Moving table of an air slide, running on 3 mm balls along a fixed rail. Datum: rear face, centreline, ball plane.

- Rail: 29 mm wide, top at z 3, raceways at y ±15. It spans x -1.5 to 72.5 with the slide in and 20 mm further back with it out, plus 1.4 mm of overrun.
- Balls return at y ±19.5. A plastic turn, 8.5 mm long, 43.8 mm wide and up to z 5.2, closes each end of the loaded rows, with a 3.96 mm key up to z 6.2. Scrapers close both ends: the rear one takes M2 screws at y ±8, z 7.5; the front one, 1 mm thick with feet to x 58, takes M2 from below at x 55, y ±19.3.
- Load face at z 11: four M5 on 38 x 24 mm, the rear pair at x 28, and a 5 mm dowel midway between the screws of each pair.
- With the slide in, heads of M5 mounting screws pass through at x 15 and 54.
- Front plate at x 77: two M4 at y ±18.5, z 5; two 3 mm dowels at y ±7, z 7.4.
- Stroke stop: M5 pair on the -y side, x 28.5, z 5.5, 10 mm pitch.
- Pitch moment 18 N m. 3,000 a year.

The raceways must be hard, so the table is 420 stainless at 55 HRC. Its channel, pockets and through-holes would waste much of a solid bar. It is investment cast, milled where it fits while soft, then hardened and ground.

The section is an inverted U, 47 mm wide and 13.5 mm high. The loaded rows run from x 8.5 to 40. With the front turn and scraper they end at 49.5 mm, still on the rail at full stroke and overrun. The raceways are gothic arches of 1.6 mm radius. Their flanks fall away by 0.02 mm over the last 2.5 mm, so a ball takes its load gradually.

The balls return through 3.2 mm holes in the legs. Two pockets 44 mm wide take the turns, and a 4 mm keyway in each roof centres them on the raceways. On top, only two lands, 0.3 mm proud, need grinding flat. The roof under the load screws is 7 mm thick.

CAD program (CadQuery, mm):

```python
"""Table."""

import math
import cadquery as cq

PITCH = {2: 0.4, 4: 0.7, 5: 0.8, 6: 1.0}  # ISO metric coarse
RUN_OUT = 1.5  # pitches of plain hole under a blind thread
DRILL_POINT = 140
LEAD_IN, EDGE = 0.3, 0.2
RAMP = math.tan(math.radians(30))  # slope of the raceways' lead-ins and of the rear bevel
REAM_STOCK, REAM_SHORT = 0.2, 0.5  # a blind reamed hole is drilled so much smaller and deeper
DOWEL_D, DOWEL_L = 3, 8  # ISO 2338
DOWEL_HOLE = DOWEL_L / 2 + 0.5
DOWEL_FREE = DOWEL_D + 0.02
DOWEL_SLOT_W, DOWEL_SLOT_L = DOWEL_D + 0.05, 4  # the second dowel of a pair stands in a slot, and only clocks the piece
LOCATOR_D, LOCATOR_SLOT, LOCATOR_DEPTH = 5.02, 6, 4.5  # 5 H9, for the user's ISO 2338 dowels
FLAT_DEPTH = 0.8
BALL_D = 3
ROW_Y = 15
ARCH_R = 1.6
ARCH_SHIFT = (ARCH_R - BALL_D / 2) / math.sqrt(2)
RACE_RELIEF_W, RACE_RELIEF = 1, 1.7  # grease groove between the flanks, from the ball's centre
ROW_START, ROW_END = 8.5, 40  # loaded length, from the table's rear
ROW_L = ROW_END - ROW_START
CROWN, CROWN_L = 0.02, 2.5  # the table's flanks fall away toward each end, so that a ball takes its load gradually
RACE_ENTRY = ((0, LEAD_IN), (LEAD_IN / RAMP, CROWN), (CROWN_L, 0))  # distance from the end, and how far the flanks stand back
TABLE_RACE = [(ROW_START + x, back) for x, back in RACE_ENTRY] + [(ROW_END - x, back) for x, back in reversed(RACE_ENTRY)]
TURN_R = 2.25
RETURN_D = 3.2
RETURN_Y = ROW_Y + 2 * TURN_R
TABLE_L, TABLE_W, TABLE_BOTTOM, TABLE_TOP = 77, 47, -2.5, 11
BAND_W, LANDS_W, LAND_H = 13, 34.5, 0.3
SHOULDER_Z = TABLE_TOP - LAND_H
TOP_BEVEL, LOW_BEVEL = 2, 1
REAR_BEVEL = 1
CHANNEL_W, CHANNEL_TOP, ROOT_R = 31, 4, 0.5
POCKET_W, POCKET_TOP, POCKET_R, POCKET_L = 44, 5.3, 1.6, 19.5  # for the ball covers
POCKET_XS = (ROW_START - POCKET_L / 2, ROW_END + POCKET_L / 2)  # the rear one runs out of the table
KEYWAY_W, KEYWAY_DEPTH = 4, 1.5  # in each pocket's roof
WORK_XS, WORK_Y = (28, 66), 12  # M5 for the load
ACCESS_D, ACCESS_XS = 10.5, (15.5, 54.5)  # pass the heads of the M5 mounting screws when the slide is in
DOG_X, DOG_W, DOG_PITCH, DOG_Z, DOG_DEPTH = 28.5, 21, 10, 5.5, 5  # flat and M5 pair for the adjuster's block
SCRAPER_SCREW_Y, SCRAPER_SCREW_Z, SCRAPER_THREAD = 8, 7.5, 4.3
PLATE_SCREW_Y, PLATE_SCREW_Z, PLATE_THREAD = 18.5, 5, 8.2
PLATE_DOWEL_Y, PLATE_DOWEL_Z = 7, 7.4
COVER_L = ROW_START
COVER_GAP = 0.1
KEY_X = 2.5
KEY_L = 3
SMALL_D = 2
TAB_Y = 19.3
TAB_HOLE_X = 6.5
TAB_THREAD = 3.6
SIDES = (-1, 1)


def turned(outline):
    """The solid that an outline of (diameter, z) corners sweeps about Z."""
    return cq.Workplane("XZ").polyline([(d / 2, z) for d, z in outline]).close().revolve(360, (0, 0, 0), (0, 1, 0))


def point_of(d):
    """Length of a drill's point."""
    return d / 2 / math.tan(math.radians(DRILL_POINT / 2))


def drill_depth(d, depth):
    """Full-diameter depth of the hole for a blind thread."""
    return depth + RUN_OUT * PITCH[d]


def tapped(d, depth):
    """A tapped hole down from Z = 0: lead-in, thread, and the tap drill's run-out."""
    core, to, lead = d - PITCH[d], drill_depth(d, depth), PITCH[d] / 4
    return turned([(0, 0), (d + 2 * lead, 0), (d, -lead), (d, -depth), (core, -depth), (core, -to), (0, -to - point_of(core))])


def plain(d, depth, lead=LEAD_IN):
    """A flat-bottomed hole down from Z = 0, with a lead-in."""
    return turned([(0, 0), (d + 2 * lead, 0), (d, -lead), (d, -depth), (0, -depth)])


def reamed(d, depth):
    """A blind reamed hole down from Z = 0, with the drill's run-out under it."""
    core, to = round(d - REAM_STOCK, 1), depth + REAM_SHORT
    return turned([(0, 0), (d + 2 * LEAD_IN, 0), (d, -LEAD_IN), (d, -depth), (core, -depth), (core, -to), (0, -to - point_of(core))])


def slot(width, length, depth, lead=LEAD_IN, root=0):
    """A slot along X, or a hole if it is no longer than wide, down from Z = 0."""

    def outline(grow):
        plane = cq.Workplane("XY")
        return plane.slot2D(length + grow, width + grow) if length > width else plane.circle((width + grow) / 2)

    # Built upward, then turned over
    room = outline(0).extrude(depth)
    if root:
        room = room.faces(">Z").edges().fillet(root)
    if lead:
        room = room.union(outline(2 * lead).extrude(lead, taper=45))
    return room.rotate((0, 0, 0), (1, 0, 0), 180)


def dowel_seats():
    """The slot and the hole that take a pair of dowels in hardened steel, down from Z = 0."""
    return slot(DOWEL_SLOT_W, DOWEL_SLOT_L, DOWEL_HOLE), reamed(DOWEL_FREE, DOWEL_HOLE)


def sink(body, cutter, plane, points):
    """Cuts a hole at each point of a face that looks along the named plane's normal."""
    for p in points:
        body = body.cut(cutter.val().moved(cq.Location(cq.Plane.named(plane, p))))
    return body


def mirrored(half):
    """An outline from its +Y half."""
    return half + [(-y, z) for y, z in reversed(half)]


def raceway(run, toward):
    """The room of a gothic arch round a row of balls on the X axis, with its flanks toward +Y or -Y."""
    flank = turned([(0, run[0][0]), *[(2 * (ARCH_R + back), x) for x, back in run], (0, run[-1][0])])
    flank = flank.rotate((0, 0, 0), (0, 1, 0), 90)
    low, high = [flank.translate((0, -toward * ARCH_SHIFT, s * ARCH_SHIFT)) for s in SIDES]
    return low.intersect(high)


def pocket():
    """The room for a ball cover, about its middle."""
    return (
        cq.Workplane("XY")
        .box(POCKET_L, POCKET_W, 2 * POCKET_TOP)
        .edges("|Z")
        .fillet(POCKET_R)
        .faces(">Z")
        .edges()
        .fillet(ROOT_R)
    )


def return_hole():
    """The room of a return hole about its middle, with a lead-in at each mouth that also clears the pocket's corner."""
    end, mouth = ROW_L / 2, RETURN_D + 2 * (LEAD_IN + COVER_GAP)
    half = [(RETURN_D, end - LEAD_IN), (mouth, end + COVER_GAP), (mouth, end + POCKET_R), (0, end + POCKET_R)]
    return turned(half + [(d, -z) for d, z in reversed(half)])


side = TABLE_W / 2

# The inverted U, with its bevels and the two raised lands
section = mirrored([(side - LOW_BEVEL, TABLE_BOTTOM), (side, TABLE_BOTTOM + LOW_BEVEL), (side, SHOULDER_Z - TOP_BEVEL),
                    (side - TOP_BEVEL, SHOULDER_Z), (LANDS_W / 2, SHOULDER_Z), (LANDS_W / 2, TABLE_TOP), (BAND_W / 2, TABLE_TOP),
                    (BAND_W / 2, SHOULDER_Z)])
channel = cq.Workplane("YZ").rect(CHANNEL_W, 2 * CHANNEL_TOP).extrude(TABLE_L).edges("|X").fillet(ROOT_R)
table = cq.Workplane("YZ").polyline(section).close().extrude(TABLE_L).cut(channel)
for s in SIDES:
    bevel = [(0, s * side), (0, s * (side - REAR_BEVEL)), (REAR_BEVEL / RAMP, s * side)]
    table = table.cut(cq.Workplane("XY").polyline(bevel).close().extrude(TABLE_TOP, both=True))

# The two cover pockets, and between them the raceways and return holes
for x in POCKET_XS:
    table = table.cut(pocket().translate((x, 0, 0)))
keyway = slot(KEYWAY_W, KEYWAY_W + KEY_L, POCKET_TOP + KEYWAY_DEPTH - CHANNEL_TOP, 0, ROOT_R).rotate((0, 0, 0), (1, 0, 0), 180)
for x in (ROW_START - KEY_X, ROW_END + KEY_X):
    table = table.cut(keyway.translate((x, 0, CHANNEL_TOP)))
table = table.cut(
    cq.Workplane("YZ")
    .workplane(offset=ROW_START)
    .pushPoints([(s * ROW_Y, 0) for s in SIDES])
    .rect(2 * RACE_RELIEF, RACE_RELIEF_W)
    .extrude(ROW_L)
)
for s in SIDES:
    table = table.cut(raceway(TABLE_RACE, s).translate((0, s * ROW_Y, 0)))
table = sink(table, return_hole(), "ZY", [(ROW_START + ROW_L / 2, s * RETURN_Y, 0) for s in SIDES])
table = sink(table, tapped(2, TAB_THREAD), "YX", [(ROW_END + COVER_L + TAB_HOLE_X, s * TAB_Y, POCKET_TOP) for s in SIDES])

# Top
table = sink(table, tapped(5, TABLE_TOP - CHANNEL_TOP), "XY", [(x, s * WORK_Y, TABLE_TOP) for x in WORK_XS for s in SIDES])
table = sink(table, plain(ACCESS_D, TABLE_TOP, EDGE), "XY", [(x, 0, SHOULDER_Z) for x in ACCESS_XS])
for x, length in zip(WORK_XS, (LOCATOR_SLOT, LOCATOR_D)):
    table = sink(table, slot(LOCATOR_D, length, LOCATOR_DEPTH, root=ROOT_R), "XY", [(x, 0, SHOULDER_Z)])

# Side and ends
table = table.cut(cq.Workplane("XY").box(DOG_W, 2 * FLAT_DEPTH, 2 * TABLE_TOP).translate((DOG_X, -side, 0)))
table = sink(table, tapped(5, DOG_DEPTH), "XZ", [(DOG_X + s * DOG_PITCH / 2, FLAT_DEPTH - side, DOG_Z) for s in SIDES])
table = sink(table, tapped(SMALL_D, SCRAPER_THREAD), "ZY", [(0, s * SCRAPER_SCREW_Y, SCRAPER_SCREW_Z) for s in SIDES])
table = sink(table, tapped(4, PLATE_THREAD), "YZ", [(TABLE_L, s * PLATE_SCREW_Y, PLATE_SCREW_Z) for s in SIDES])
for s, room in zip(SIDES, dowel_seats()):
    table = sink(table, room, "YZ", [(TABLE_L, s * PLATE_DOWEL_Y, PLATE_DOWEL_Z)])

result = table
```
